Design the fixed half of a hand-operated slide that sets a welding head by 100 mm. Two go into each machine, 80 a year. Heights are from the mounting face, lengths from the middle of the travel.

- Four M6 threads in the mounting surface form a 40 mm square, centred 20 mm from the middle, away from the knob.
- The steel saddle is 70 mm long. It runs on ways 13 mm high and grips a 60° dovetail, 66 mm wide over its sharp top edges, 25 mm high.
- The feed screw's axis is 17 mm high: 12 mm diameter at the knob's end, 8 mm at the other. A 26 mm thrust bearing and a washer bear on the two ends.
- A nut, 20 mm across, hangs from the saddle down to 7 mm.
- Load: 650 N, parallel to the mounting face and 175 mm in front of it.
- Flux dust is everywhere.

The ways must slide smoothly against a steel saddle with little oil, which suits cast iron. Continuous-cast bar gives a dense blank without a pattern. Both ways are milled in one set-up, so they stay parallel.

The base is 171 x 88 x 25 mm. A slot 120 mm long lets the 20 mm nut travel 100 mm, and its ends are the stops. It leaves 26 mm of solid metal at the knob's end and 25 mm at the other, bored 12 mm and 8.4 mm for the screw. The slot's floor is 6 mm thick, 1 mm clear of the nut.

The base reaches 86 mm from the middle at the knob's end, and 85 mm at the other. With the nut at the knob's stop, the saddle's end is 50 + 35 = 85 mm from the middle. The thrust bearing rises to 17 + 13 = 30 mm, 5 mm above the base, so on a base that ended at 85 mm the screw would jam the saddle against it. The extra 1 mm keeps them apart, and the nut meets the slot's end first. The feed screw needs no change: its end stands 13 mm out of the base, and the washer and locknut take 11 mm.

Four M6 screws hold the base from the front. Their counterbores are 6.5 mm deep, which sinks the 6 mm heads below the top so that the saddle passes over them. They stand 20 mm either side of the centre line, outside the 21 mm slot and inside the dovetail.

The part in CadQuery (millimetres):

```python
"""Slide base."""

import math
import cadquery as cq

CLEAR = {3: 3.4, 4: 4.5, 5: 5.5, 6: 6.6, 8: 9, 10: 11, 12: 13.5, 14: 15, 20: 21}
CAP_HEAD = {3: 5.5, 4: 7, 5: 8.5, 6: 10, 8: 13, 10: 16, 12: 18, 16: 24}
SLIDE_L, SLIDE_W, SLIDE_T, SLIDE_WAY, SLIDE_STROKE = 171, 88, 25, 13, 100
KNOB_END = 86  # from the middle of the travel; the saddle stops 1 short of the thrust bearing
DOVETAIL_W = 66
DOVETAIL = 60
SLIDE_HOLES = 20
SLIDE_OFFSET = -20
FEED_Z = 17
FEED_M = 12
BARREL_D = 20

FLANK = 1 / math.tan(math.radians(DOVETAIL))


def flank(z):
    """Half the dovetail's width at that height."""
    return DOVETAIL_W / 2 - (SLIDE_T - z) * FLANK


def make_slide_base():
    half = [
        (SLIDE_W / 2, 0),
        (SLIDE_W / 2, SLIDE_WAY),
        (flank(SLIDE_WAY), SLIDE_WAY),
        (flank(SLIDE_T - 1), SLIDE_T - 1),
        (flank(SLIDE_T - 1), SLIDE_T),
    ]
    return (
        cq.Workplane("YZ", origin=(KNOB_END - SLIDE_L, 0, 0))
        .polyline(half + [(-y, z) for y, z in half[::-1]])
        .close()
        .extrude(SLIDE_L)
        .copyWorkplane(cq.Workplane("XY", origin=(0, 0, 6)))
        .slot2D(SLIDE_STROKE + BARREL_D, BARREL_D + 1)
        .cutBlind(SLIDE_T)
        .copyWorkplane(cq.Workplane("XY", origin=(SLIDE_OFFSET, 0, SLIDE_T)))
        .rarray(2 * SLIDE_HOLES, 2 * SLIDE_HOLES, 2, 2)
        .cboreHole(CLEAR[6], CAP_HEAD[6] + 1, 6.5, SLIDE_T)
        .copyWorkplane(cq.Workplane("YZ", origin=(KNOB_END, 0, FEED_Z)))
        .circle(FEED_M / 2)
        .cutBlind(-KNOB_END)
        .copyWorkplane(cq.Workplane("YZ", origin=(KNOB_END - SLIDE_L, 0, FEED_Z)))
        .circle(8.4 / 2)
        .cutBlind(SLIDE_L - KNOB_END)
    )


result = make_slide_base()
```
